Three short barrels, all bored 0.85 mm, make up a locket's hinge, and this part joins them. From the hinge's middle, the centre barrel reaches 1.6 mm each way; the outer two run from 1.64 mm to ends cut at 45 degrees, which cross the axis at 5.4 mm. The centre barrel must turn freely. The part goes in from one end, may not work its way out over 2,000 openings, and may not stick out where it could scratch skin. When the lid is forced open it carries 48 N across the centre barrel. No nickel, and 10,000 a year.

The centre barrel has to turn and an outer one has to grip, though all three bores are alike. So the pin has two diameters: 0.8 mm wire for most of its length, and a straight knurl of 0.9 mm over the last 2 mm. The knurl is 0.05 mm larger than the outer barrel's bore, so it grips there. It stops 3 mm from the middle, well clear of the part that turns.

Phosphor bronze wire is stiff, free of nickel and easily headed. The 48 N is shared by two sections: 48 / (2 x 0.5) = 48 MPa in shear.

A pin as long as the axis, 10.8 mm, would stand out on the short side of the slanted mouths. At 10 mm the chamfered end stays 0.15 mm inside the slant there. The knurled end's edge still stands 0.05 mm proud, and has to be polished off.

The leading end is chamfered by 0.15 mm to find the bores, and a slope of the same length leads the knurl in.

The model, in CadQuery:

```python
"""Pin."""

from math import radians, tan
import cadquery as cq

PIN_D = 0.8
PIN_POINT = 0.15
KNURL_D, KNURL_LENGTH = 0.9, 2  # the pin's last end is knurled, and bites into one of the lid's knuckles
HINGE_LENGTH, SLANT = 10.8, 45  # between the slanted ends, on the axis
PIN_LENGTH = HINGE_LENGTH - PIN_D * tan(radians(SLANT))  # the chamfered end lies just inside its slanted mouth; the knurled end's edge stands 0.05 proud until polished


def pin_profile():
    """Radius and place along the pin, from its knurled end to its point."""
    end, knurl = PIN_LENGTH / 2, KNURL_LENGTH - PIN_LENGTH / 2
    return [(0, -end), (KNURL_D / 2, -end), (KNURL_D / 2, knurl), (PIN_D / 2, knurl + PIN_POINT),
            (PIN_D / 2, end - PIN_POINT), (PIN_D / 2 - PIN_POINT, end), (0, end)]


result = cq.Workplane("XY").polyline(pin_profile()).close().revolve(360, (0, 0, 0), (0, 1, 0))
```
